When the drawer of our plate sealer is out, its passage into the machine would let a hand reach a hot platen and a cutter. A shutter that rides on the drawer must close that passage.

Datum: top of the drawer's tray at z 0; the shutter's front face at y 0, with y to the rear. With the drawer out, this face is level with the front of a 1.5 mm guard. The guard's opening is 101 mm wide, its top edge is at z 74, and its upper corners have a 3 mm radius. The shutter must enter without touching, and leave no gap for a finger.

On the tray, the plate nest ends at y −15.5 and a film table begins at y +6.5. Suction cups pass over at z 79, and a face at up to 200 °C at z 87.

A hand caught between shutter and guard meets the drawer's full 39 N, at worst at the top edge. Yearly need: 300.

The opening sets the outline: 99 mm wide and 73 high, which leaves 1 mm at the sides and top. The upper corners have a 2 mm radius, so the gap stays 1 mm round the guard's 3 mm corners.

It is a single L of 2 mm DC01 steel, laser-cut, bent, deburred and zinc plated. Steel doesn't mind passing 14 mm under the hot face.

The foot points forward, because only 4.5 mm is free behind the sheet. It reaches to y −14.5, 1 mm short of the nest. Two M3 screws at x ±40 hold it from above, and their heads stay clear of the bend.

With 39 N at the top edge, the stress at the foot is 39 × 72 / (99 × 2² / 6) = 43 MPa. DC01 yields at about 140 MPa or more, so a caught hand won't leave the shutter bent.

The part in CadQuery (millimetres):

```python
"""Shutter."""

import cadquery as cq

PLATE = 6
THICK = 10
CLEAR = {3: 3.4, 4: 4.5, 5: 5.5}
PASSAGE_W = 101
PASSAGE_TOP = 163
DECK_Z = 60
RAIL_H = 13
TRAY_Z = DECK_Z + THICK + RAIL_H
NEST_Z = TRAY_Z + PLATE
SHUTTER_T = 2
SHUTTER_W = PASSAGE_W - 2
SHUTTER_H = PASSAGE_TOP - 1 - NEST_Z
SHUTTER_FOOT = 12.5  # straight part of the foot, in front of the bend
SHUTTER_SCREWS = [(-40, -10), (40, -10)]

# Bent sheet, centred on x
shutter = (
    cq.Workplane("YZ")
    .moveTo(SHUTTER_T, SHUTTER_H)
    .lineTo(SHUTTER_T, 2 * SHUTTER_T)
    .tangentArcPoint((-SHUTTER_T, 0), relative=False)
    .lineTo(-SHUTTER_T - SHUTTER_FOOT, 0)
    .lineTo(-SHUTTER_T - SHUTTER_FOOT, SHUTTER_T)
    .lineTo(-SHUTTER_T, SHUTTER_T)
    .tangentArcPoint((0, 2 * SHUTTER_T), relative=False)
    .lineTo(0, SHUTTER_H)
    .close()
    .extrude(SHUTTER_W / 2, both=True)
)

# Rounded top corners
shutter = shutter.faces(">Z").edges("|Y").fillet(2)

# Through holes along z
screws = (
    cq.Workplane("XY")
    .pushPoints(SHUTTER_SCREWS)
    .circle(CLEAR[3] / 2)
    .extrude(2 * SHUTTER_T, both=True)
)

result = shutter.cut(screws)
```
